This housing joins the motor, heads, feet and handle of a twin-head diaphragm pump; 3,000 are needed a year. Measured from the shaft axis and the front face, the motor flange (50 mm spigot, four M5 on a 65 mm circle) seats at 90 mm, and the head axes lean 45° left and right at 58 and 44 mm. Each 91 × 2 mm diaphragm lies 66 mm from the axis, squeezed to 1.7 mm by a head with a 92 × 1 mm pilot and four M5 on a 60 mm square; rods with 49 mm eyes enter through the necks, and a 72 mm flywheel turns in front. A 100 × 1.5 mm cover takes four M4 on a 90 mm circle, the foot plate two M4 34 mm apart (at 28 mm, 53 mm below), and the handle two M4 (at 72 mm, 59 and 69 mm above). Gas lifts each head with 0.9 kN, and the pump heats up.

Motor, heads and handle all pull on this piece, and the seats of motor and heads must agree closely, so it is one casting with those seats and the foot pads milled afterwards. The handle's seat stays as cast. Die casting in A380 suits 3,000 a year and brings the cooling fins with it. The die opens along the shaft, and a slide forms each neck.

The drum is 96 mm inside at the front, which clears the flywheel, with a 3.5 mm wall. The neck bores are just over 51 mm, so the 49 mm rod eyes pass.

Each neck ends in a recess 2.7 mm deep: 1.7 mm for the squeezed diaphragm and 1 mm for the head's pilot. The head stops on the metal rim, so screw torque can't crush the rubber. The land's inner edge is rounded, because the diaphragm rolls on it. Outside the land a 0.5 mm relief lets the rubber swell and anchor itself.

A 6 mm hole underneath lets the crankcase breathe, or pressure would build behind the diaphragms.

CAD program (build123d, mm):

```python
"""Crankcase."""

import math
from build123d import *

UP = (Align.CENTER, Align.CENTER, Align.MIN)
DOWN = (Align.CENTER, Align.CENTER, Align.MAX)
CUT = Mode.SUBTRACT
LEFT, RIGHT = -1, 1
SIDES = (LEFT, RIGHT)
STOCK = 0.5  # on the machined faces of die castings
BANK = 45
HEAD_Y = {LEFT: 58, RIGHT: 44}  # staggered, as the rods run side by side
DRUM_R, DRUM_SLOPE, DRUM_BORE_R, DRUM_L, BACK_WALL = 51.5, 1 / 75, 48, 90, 4
COVER_D, COVER_T, COVER_SCREW_R = 100, 1.5, 45
NECK_TOP, NECK_FLANGE, NECK_R, NECK_BORE_R, MOUTH_R = 66, 6, 30, 26, 34.5  # the top is the land under the diaphragm
FIN_TOP, FIN_PITCH, FULL_FINS, FINS = 53.5, 7, 2, 5
LUG_Y, LUG_TOP, LUG_HOLES = 72, 74, (59, 69)  # seat of the handle
PAD_X, PAD_Y, PAD_DROP = 17, 28, 53
NECK_TAP, COVER_TAP, LUG_TAP = (9.6, 11), (10, 12.5), (11.5, 14)  # tapped and drilled depths
VENT_D, VENT_Y = 6, 71  # breather
DIAPHRAGM_T = 2
SQUEEZE = 0.3
DIAPHRAGM_GAP = DIAPHRAGM_T - SQUEEZE
LAND_R, RELIEF = 41, 0.5  # beyond the neck's land the rubber swells into a relief, which anchors it
NECK_LAND = [(MOUTH_R, -0.4), (35.8, 0, 8), (LAND_R, 0)]
PILOT_R = 46
PILOT_H = 1
RIM_H, RIM_CHAMFER, SEAM = DIAPHRAGM_GAP + PILOT_H, 0.3, 0.7
HEAD_R = 48
HEAD_SCREWS = 60
MOTOR_SPIGOT = 50
MOTOR_SCREW_R = 32.5
MOTOR_SEAT_R = 41


def rounded(*points):
    """A face in the xz plane; a third number rounds that corner."""
    face = Face(Wire.make_polygon([(x, 0, z) for x, z, *_ in points]))
    for x, z, radius in (point for point in points if len(point) == 3):
        face = face.fillet_2d(radius, face.vertices().sort_by_distance((x, 0, z))[:1])
    return face


def turned(*points, mode=Mode.ADD):
    """Revolves an outline of (radius, z) about z, at the current locations."""
    return add(Solid.revolve(rounded(*points), 360, Axis.Z), mode=mode)


def tapped(d, core, depth, drilled):
    """A tapped hole that runs down from the current locations."""
    turned((0, 0), (d / 2, 0), (d / 2, -depth), (core / 2, -depth), (core / 2, -drilled), (0, -drilled - 0.3 * core), mode=CUT)


def front(x, y, z):
    """A place whose z points to the cover."""
    return Location((x, y, z), (90, 0, 0))


def rear(x, y, z):
    return Location((x, y, z), (-90, 0, 0))


def under(x, y, z):
    return Location((x, y, z), (180, 0, 0))


def neck(side, height=0):
    return Location((0, HEAD_Y[side], 0), (0, side * BANK, 0)) * Pos(0, 0, height)


def fin(z):
    """Thickest at the parting."""
    with BuildPart() as part:
        with BuildSketch(Plane.YZ):
            Polygon((0, z + 1.4), (-HEAD_R, z + 0.7), (-HEAD_R, z - 0.7), (0, z - 1.4), (HEAD_R, z - 0.7), (HEAD_R, z + 0.7), align=None)
        extrude(amount=HEAD_R, both=True)
        root = math.sqrt(DRUM_R**2 - (z - 4.3) ** 2)
        with BuildSketch(Plane.XY.offset(z)):  # fills the wedge between fin and drum
            Polygon((root, -HEAD_R), (root + 1.2, 0), (root, HEAD_R), (-root, HEAD_R), (-root - 1.2, 0), (-root, -HEAD_R), align=None)
        extrude(amount=-FIN_PITCH)
        Cylinder(HEAD_R - 0.2, NECK_TOP, align=UP, mode=Mode.INTERSECT)
    return part.part


def finned_neck(side):
    """Solid neck of the crankcase. Its lowest fins stand on the outer side only."""
    flange, top, screw = NECK_TOP - NECK_FLANGE, NECK_TOP + RIM_H + STOCK, HEAD_SCREWS / 2
    with BuildPart() as part:
        for k in reversed(range(FINS)):
            add(fin(FIN_TOP - k * FIN_PITCH))
            if k == FULL_FINS:
                split(bisect_by=Plane((0, 0, 0), z_dir=(side, 0, 0)))
        with BuildSketch(Plane.YZ):  # only the top fin passes the ends of the drum
            for y, out in ((2 - HEAD_Y[side], -30), (DRUM_L - 2 - HEAD_Y[side], 30)):
                Polygon((y, 0), (y + out, 0), (y + out, FIN_TOP - 0.3), (y, FIN_TOP - 0.75), align=None)
        extrude(amount=HEAD_R, both=True, mode=CUT)
        turned((0, 20), (NECK_R, 20), (NECK_R, 47), (40, flange - 1.3), (HEAD_R, flange), (HEAD_R, top), (0, top))
        with BuildSketch(Plane.XY.offset(FIN_TOP)):  # screw bosses and the middle rib
            Polygon((screw + 5, -screw), (screw + 5.8, 0), (screw + 5, screw), (screw - 5, screw), (screw - 5.8, 0), (screw - 5, -screw), align=None)
            mirror(about=Plane.YZ)
            with GridLocations(HEAD_SCREWS, HEAD_SCREWS, 2, 2):
                Circle(5)
            Polygon((1, -47.5), (2.5, 0), (1, 47.5), (-1, 47.5), (-2.5, 0), (-1, -47.5), align=None)
        extrude(amount=flange - FIN_TOP + 1)
    return part.part


def crank_room():
    """Inside of the drum, with the cover's recess and four ribs for its screws."""
    depth = DRUM_L - BACK_WALL
    with BuildPart() as room:
        with Locations(rear(0, 0, 0)):
            Cone(DRUM_BORE_R, DRUM_BORE_R - 1.4, depth, align=UP)
        with BuildSketch(front(0, depth, 0)), PolarLocations(COVER_SCREW_R + 3, 4, 45):
            SlotCenterToCenter(6, 9)
        extrude(amount=depth, taper=0.55, mode=CUT)
        with Locations(rear(0, 0, 0)):
            Cylinder(COVER_D / 2 + 0.3, COVER_T, align=UP)
    return room.part


def crankcase_casting():
    with BuildPart() as case:
        add([neck(side) * finned_neck(side) for side in SIDES])
        with BuildSketch(Plane.XY.offset(DRUM_R)):  # room for the handle's leg
            Polygon((-9, LUG_Y), (9, LUG_Y), (10, 110), (-10, 110), align=None)
        extrude(amount=40, mode=CUT)
        for side, y in HEAD_Y.items():  # each half of the drum is widest under its neck
            with BuildPart():
                with Locations(rear(0, 0, 0)):
                    turned((0, 0), (DRUM_R, 0), (DRUM_R + DRUM_SLOPE * y, y), (DRUM_R, DRUM_L + STOCK), (0, DRUM_L + STOCK))
                if side == LEFT:
                    split(bisect_by=Plane((-4.5, y, 0), z_dir=(-14, -1, 0)))
        with BuildPart():  # handle lug
            with BuildSketch():
                Polygon((-3.5, HEAD_Y[RIGHT]), (4.5, HEAD_Y[RIGHT]), (4, LUG_Y), (-4, LUG_Y), (-4.5, HEAD_Y[LEFT]), align=None)
            extrude(amount=LUG_TOP + 2)
            split(bisect_by=Plane(Location((0, LUG_Y, LUG_TOP), (-1.5, 0, 0))), keep=Keep.BOTTOM)
        for side, y in HEAD_Y.items():  # fills the wedges between lug and fins
            with BuildSketch(Plane.YZ), Locations((0, 58), (0, 68)):
                Polygon((HEAD_Y[RIGHT], 0.3), (y + 1, 0), (LUG_Y, 0.4), (LUG_Y, 2.2), (HEAD_Y[RIGHT], 2.2), align=None)
            extrude(amount=6.5 * side)
        with BuildSketch(rear(0, HEAD_Y[RIGHT], 59)):  # core-outs in the lug and behind the cover's ribs
            SlotCenterToCenter(5, 3.6, rotation=90)
        extrude(amount=11, taper=2, mode=CUT)
        with Locations(*[rear(0, LUG_Y, z) for z in LUG_HOLES]):
            Cone(1.25, 1.55, 8, align=DOWN, mode=CUT)
        with Locations(rear(0, DRUM_L + STOCK, 0)), PolarLocations(COVER_SCREW_R + 2, 3, -45, 270):
            Cone(1.7, 2.3, 15, align=DOWN, mode=CUT)
        for side in SIDES:  # foot pads
            with BuildPart():
                with BuildSketch(Pos(side * PAD_X, PAD_Y, -40)):
                    Circle(4)
                    Polygon((-4, 0), (4, 0), (4.5, HEAD_Y[side] - PAD_Y), (-4.5, HEAD_Y[side] - PAD_Y), align=None)
                extrude(amount=-20)
                split(bisect_by=Plane(Location((0, PAD_Y, -PAD_DROP - 0.35), (-1, 0, 0))))
        add(crank_room(), mode=CUT)
        land, rim = NECK_TOP + STOCK, NECK_TOP + RIM_H + STOCK
        with Locations(*map(neck, SIDES)):
            turned((0, 30), (NECK_BORE_R - 0.4, 30), (NECK_BORE_R + 0.3, 48), (MOUTH_R - 0.1, 58), (MOUTH_R + 0.2, land),
                   (PILOT_R - 0.7, land), (PILOT_R - 0.4, rim), (0, rim), mode=CUT)
            with Locations((0, 0, land)), GridLocations(HEAD_SCREWS, HEAD_SCREWS, 2, 2):
                Cone(1.45, 1.95, 10, align=DOWN, mode=CUT)
        with Locations(rear(0, DRUM_L - BACK_WALL, 0)):
            Cone(MOTOR_SPIGOT / 2 - 0.4, MOTOR_SPIGOT / 2 - 0.8, BACK_WALL + STOCK, align=UP, mode=CUT)
    return case.part


with BuildPart() as case:
    add(crankcase_casting())
    with Locations(rear(0, DRUM_L, 0)):  # seat for the B14 motor flange
        Cylinder(MOTOR_SEAT_R, 1, align=UP, mode=CUT)
        Cylinder(MOTOR_SPIGOT / 2, BACK_WALL, align=DOWN, mode=CUT)
        with PolarLocations(MOTOR_SCREW_R, 4):
            Cylinder(5.5 / 2, BACK_WALL, align=DOWN, mode=CUT)
    with Locations(*[rear(0, LUG_Y, z) for z in LUG_HOLES]):
        tapped(4, 3.3, *LUG_TAP)
    with Locations(front(0, COVER_T, 0)), PolarLocations(COVER_SCREW_R, 4, 45):
        tapped(4, 3.3, *COVER_TAP)
    with Locations(*[neck(side, NECK_TOP) for side in SIDES]):
        turned(*NECK_LAND, (LAND_R, -RELIEF), (PILOT_R, -RELIEF), (PILOT_R, RIM_H - RIM_CHAMFER), (PILOT_R + RIM_CHAMFER, RIM_H),
               (HEAD_R - SEAM, RIM_H), (HEAD_R - SEAM, RIM_H - SEAM), (HEAD_R + 1, RIM_H - SEAM), (HEAD_R + 1, RIM_H + 1), (MOUTH_R, RIM_H + 1), mode=CUT)
        with GridLocations(HEAD_SCREWS, HEAD_SCREWS, 2, 2):
            tapped(5, 4.2, *NECK_TAP)
    with Locations(under(0, 0, -PAD_DROP)):
        Box(60, 2 * DRUM_L, 3, align=UP, mode=CUT)
    with Locations(*[under(side * PAD_X, PAD_Y, -PAD_DROP) for side in SIDES]):
        Cylinder(4 / 2, 12, align=DOWN, mode=CUT)
    with Locations(under(0, VENT_Y, -PAD_DROP)):
        Cylinder(VENT_D / 2, 12, align=DOWN, mode=CUT)

result = case.part
```
